The 3 mm bottom plate of a robot's hull, 334 mm wide and made of 5052 sheet, is too soft for the two gearboxes that stand on it. I want a stiffening rib along each side of them: two a robot, 60 a year.

Measure from the plate's centre and upper face. The gearboxes are centred at x = ±220, and their feet cover 166 to 274 mm either way. Each can twist the plate lengthwise with 200 N·m, shared by both ribs.

Room is tight. Gearbox sides stand at y = ±21, and a turning clutch starts at y = 27.5 beside one gearbox and at y = -27.5 beside the other. Over x = ±220 a turning ring leaves 38 mm of height. The hull's end walls start at x = ±275 and lean outward. Every gram counts, since the robot is lifted by hand. The inside of the hull stays dry.

Height is what stiffens a plate, so the rib stands on edge: 36 mm high under the 38 mm limit, and 3 mm thick to fit between gearbox and clutch. It stands from y = 23 to 26. The 2 mm left beside the gearboxes' feet is too little for a fillet weld in 3 mm sheet, so there the rib is welded on its outer side only; the clutch turns 14 mm above the plate and clears that bead. It is 530 mm long and so reaches past both gearboxes' centres.

It is cut by laser from 5052-H32, which welds to the bottom plate. Eleven 18 mm holes at 30 mm pitch save about 22 g. The last ones end at x = ±159, before the gearboxes' feet, so the rib is whole where the twist comes in.

At a hole the section still has about 9,800 mm⁴. The whole bottom plate has 334 × 3³ / 12 = 750, so one rib is some 13 times as stiff. The lower edge is straight for the weld; the upper corners are rounded to 15 mm.

CAD program (FreeCAD, mm):

```python
"""Keel: the stiffening rib, drawn lying flat. X runs along the bottom plate from its centre, Y is the height over its upper face.
The thickness, Z here, stands from y = 23 to 26 on the plate, and that of the second rib from y = -23 to -26."""

import FreeCAD as App
import Part
from FreeCAD import Vector

length, height, sheet = 530, 36, 3
hole, pitch, holes = 18, 30, 11
radius = 15

keel = Part.makeBox(length, height, sheet, Vector(-length / 2, 0, 0))
corners = [e for e in keel.Edges
           if abs(e.CenterOfMass.y - height) < 0.01 and abs(e.CenterOfMass.z - sheet / 2) < 0.01]
keel = keel.makeFillet(radius, corners)

for k in range(holes):
    p = Vector((k - holes // 2) * pitch, height / 2 - 2, -1)
    keel = keel.cut(Part.makeCylinder(hole / 2, sheet + 2, p))

result = keel
Part.show(result)
```
